Half the weight of a plate stack rests on this latch: 30 N, say 70 N when the stack lands. Coordinates are from the magazine's middle. Plates are 127.76 mm long in y with flanges up to 7.62 mm high at a pitch of 14.35 mm, and the latch must reach under the end at y = -63.9 and enter between two flanges. It slides in y on a flat sole whose opening ends at y = -65.1 and x = 43.9, in a pocket 3.4 mm deep with guide walls at x = 54.94 and 62.06. The pocket stops it at y = -1.5 when shut and at y = -71 when open, 2.8 mm further out. A rising cone at (69, 0) pushes it open, and a 2.9 mm spring at x = 69 pushes back from y = -9.5. A plate rising off centre must be able to push past. Wet cleaning and 600 a year complete the picture.

One flat piece can do all of this, so I laser-cut it from 3 mm 304 stainless, grind the working edges and coat it with PTFE to slide. Between the tallest flanges there is 6.7 mm, so 3 mm leaves 3.7 mm of room.

The lip edge stands at y = -62.5, 1.4 mm under a centred plate, and runs from x = -32 to about 46. It overhangs the sole by 2.6 mm: 70 N x 2.6 mm over 76 x 3²/6 mm³ is under 2 MPa, so strength doesn't matter here.

A slanted knee leads round the plate's corner to a stem 7 mm wide, which fits the guide walls. The stem ends in a tab 8 mm wide, with the cone on one edge and the spring on the other.

Under the lip a ramp, 2.4 mm high and 35° from the vertical, turns the push of a rising plate into outward travel.

The model, in FreeCAD:

```python
"""Outer latch blade."""

from math import radians, tan
import FreeCAD as App
import Part
from FreeCAD import Vector

BLADE_T = 3
LIP_Y = 62.5
BLADE_BACK = 68.2
BLADE_TIP = -32
RAMP_H, RAMP_ANGLE, RAMP_END = 2.4, 35, 44  # a plate that rises off centre pushes the blade aside
STEM_IN, STEM_OUT, KNEE_IN, KNEE_OUT, SLANT, TAB_Y, TAB_W, TAPPET_X = 55, 62, 50.5, 53, 3 / 4, 1.5, 8, 69


def prism(corners, height):
    """An upright prism whose corners are (x, y) or (x, y, radius)."""
    points = [Vector(c[0], c[1], 0) for c in corners]
    shape = Part.Face(Part.makePolygon(points + points[:1])).extrude(Vector(0, 0, height))
    for x, y, r in (c for c in corners if len(c) == 3):
        middle = Vector(x, y, height / 2)
        edge = min(shape.Edges, key=lambda e: e.CenterOfMass.distanceToPoint(middle))
        shape = shape.makeFillet(r, [edge])
    return shape


def make_latch_blade():
    end = TAPPET_X + 5
    blade = prism([(STEM_IN, TAB_Y, 2), (end, TAB_Y, 2), (end, TAB_Y + TAB_W, 2), (STEM_OUT, TAB_Y + TAB_W, 1), (STEM_OUT, KNEE_OUT, 2),
                   (STEM_OUT - SLANT * (BLADE_BACK - KNEE_OUT), BLADE_BACK, 2), (BLADE_TIP, BLADE_BACK, 2), (BLADE_TIP, LIP_Y),
                   (STEM_IN - SLANT * (LIP_Y - KNEE_IN), LIP_Y, 1), (STEM_IN, KNEE_IN, 2)], BLADE_T)
    ramp = Part.Face(Part.makePolygon([
        Vector(RAMP_END, LIP_Y, 0),
        Vector(RAMP_END, LIP_Y + RAMP_H * tan(radians(RAMP_ANGLE)), 0),
        Vector(RAMP_END, LIP_Y, RAMP_H),
        Vector(RAMP_END, LIP_Y, 0),
    ]))
    return blade.cut(ramp.extrude(Vector(BLADE_TIP - RAMP_END, 0, 0)))


result = make_latch_blade().mirror(Vector(0, 0, 0), Vector(0, 1, 0))
Part.show(result)
```
